Please design the cover that closes the battery bay in the floor of a small toy. We need 200,000 a year.

Take the middle of the bay, on the inner face of the 1.8 mm floor, as datum. The opening is 57 mm (x) by 46.6 mm (y). Three AA cells of 23 g lie along x at 15.6 mm pitch, their axes 7.4 mm above the datum. At the rear edge, two windows 17 mm wide at x = ±15 lead through the bay wall, up to 2.8 mm above the datum; the floor begins again 1.9 mm behind the edge. At the front, a recess 8 mm wide, which flares to 15 mm over the last 3.5 mm before the opening, runs out to a boss for a 2.6 × 8 mm tapping screw, 27.8 mm ahead of the datum. The recess ends 32.8 mm ahead of the datum. The table is 9.8 mm below.

In a drop of 850 mm the cells strike the cover with 0.58 J, and it must stay shut. Opening it must need a tool, and the screw must stay in the cover.

The cover has to take 0.58 J from the cells without leaving its opening. I mould it in ABS, 2.6 mm thick, so it can bow and spring back. My estimate is about 4 mm of bow, to be tested by dropping.

Two tongues, 16 mm wide and 2 mm thick, pass through the windows and lap the floor by 3 mm, so some lap remains while the plate is bowed. Two ribs, 4 mm high, stand in the gaps between the cells and stiffen the plate along its length. The rear edge is bevelled, so the door can swing in on its tongues.

An ear at the front takes the screw and widens by gussets into the plate. A shallow recess round the hole on the inner face leaves room for a push-on washer that keeps the screw in. Play at the sides is 0.2 mm.

CAD program (build123d, mm):

```python
"""Battery door, as it lies in the toy: z = 0 is the table, the brief's datum is at (0, 12, 9.8), and the front is toward -y."""

import math
from build123d import *

WALL = 1.8  # thickness of the floor
DRAFT = 1.0
FLOOR_Z = 8
FLOOR_TOP = FLOOR_Z + WALL
CELL_PITCH = 15.6
BAY_Y = 12
BAY_L = 57
BAY_W = 46.6
BAY_WALL = 1.6
DOOR_T = 2.6
DOOR_PLAY = 0.2
EAR_W = 8
EAR_GUSSET = 3.5
DOOR_SCREW = (0, BAY_Y - BAY_W / 2 - 4.5)
TONGUE_X, TONGUE_W, TONGUE_T, TONGUE_ROOT, TONGUE_LAP = 15, 16, 2, 2.6, 3  # root on the door, lap over the floor
WINDOW_DEPTH = BAY_WALL + 0.3
DOOR_SCREW_D = 2.6
KEEPER_D, KEEPER_T = 5, 0.3  # push-on washer that keeps the screw in the door


def outline(points, plane=Plane.XY):
    return plane * Face(Wire.make_polygon(points))


def spin(profile, at=(0, 0), mode=Mode.ADD):
    """Revolves a profile of (radius, z) about the upright through at."""
    revolve(Pos(*at) * outline(profile, Plane.XZ), Axis((*at, 0), (0, 0, 1)), mode=mode)


def boss(at, d, z_tip, z_root, mode=Mode.ADD, draft=DRAFT):
    """A drafted upright boss or core pin, d across at its tip."""
    root = d / 2 + abs(z_root - z_tip) * math.tan(math.radians(draft))
    spin([(0, z_tip), (d / 2, z_tip), (root, z_root), (0, z_root)], at, mode)


def block(at, length, width, z_root, z_tip, mode=Mode.ADD, draft=DRAFT):
    """A drafted upright block, length by width at its root."""
    extrude(Pos(*at, z_root) * Face.make_rect(length, width), abs(z_tip - z_root), (0, 0, z_tip - z_root), taper=draft, mode=mode)


def door_plan(play, nail=0.0):
    """The door, or its recess, which leaves room for a fingernail at the ear."""
    with BuildSketch() as plan:
        with Locations((0, BAY_Y)):
            Rectangle(BAY_L - 2 * play, BAY_W - 2 * play)
        with Locations((DOOR_SCREW[0], DOOR_SCREW[1] + (EAR_W - nail) / 2)):
            SlotCenterToCenter(EAR_W + nail, EAR_W - 2 * play, rotation=90)
        x, y = EAR_W / 2 - play, BAY_Y - BAY_W / 2 + play
        Polygon((-x, y - EAR_GUSSET), (x, y - EAR_GUSSET), (x + EAR_GUSSET, y), (-x - EAR_GUSSET, y), align=None)
    return plan.sketch


edge, low = BAY_Y + BAY_W / 2, FLOOR_TOP - DOOR_T
length = TONGUE_ROOT + WINDOW_DEPTH + TONGUE_LAP
with BuildPart() as door:
    extrude(Pos(0, 0, FLOOR_TOP) * door_plan(DOOR_PLAY), DOOR_T, (0, 0, -1), taper=2 * DRAFT)
    # the rear edge is bevelled to swing in
    extrude(outline([(edge - DOOR_PLAY + 0.1, FLOOR_TOP - 0.3), (edge - 1.2, low), (edge + 1, low)], Plane.YZ), BAY_L, both=True, mode=Mode.SUBTRACT)
    for way in (-1, 1):
        block((way * TONGUE_X, edge - TONGUE_ROOT + length / 2), TONGUE_W, length, FLOOR_TOP, FLOOR_TOP + TONGUE_T, draft=5)
        block((0, BAY_Y + way * CELL_PITCH / 2), BAY_L - 9, 1.4, FLOOR_TOP, FLOOR_TOP + 4)  # ribs between the cells
    boss(DOOR_SCREW, DOOR_SCREW_D + 0.3, FLOOR_TOP, low, Mode.SUBTRACT)
    boss(DOOR_SCREW, KEEPER_D + 0.3, FLOOR_TOP - KEEPER_T - 0.15, FLOOR_TOP, Mode.SUBTRACT)

result = door.part
```
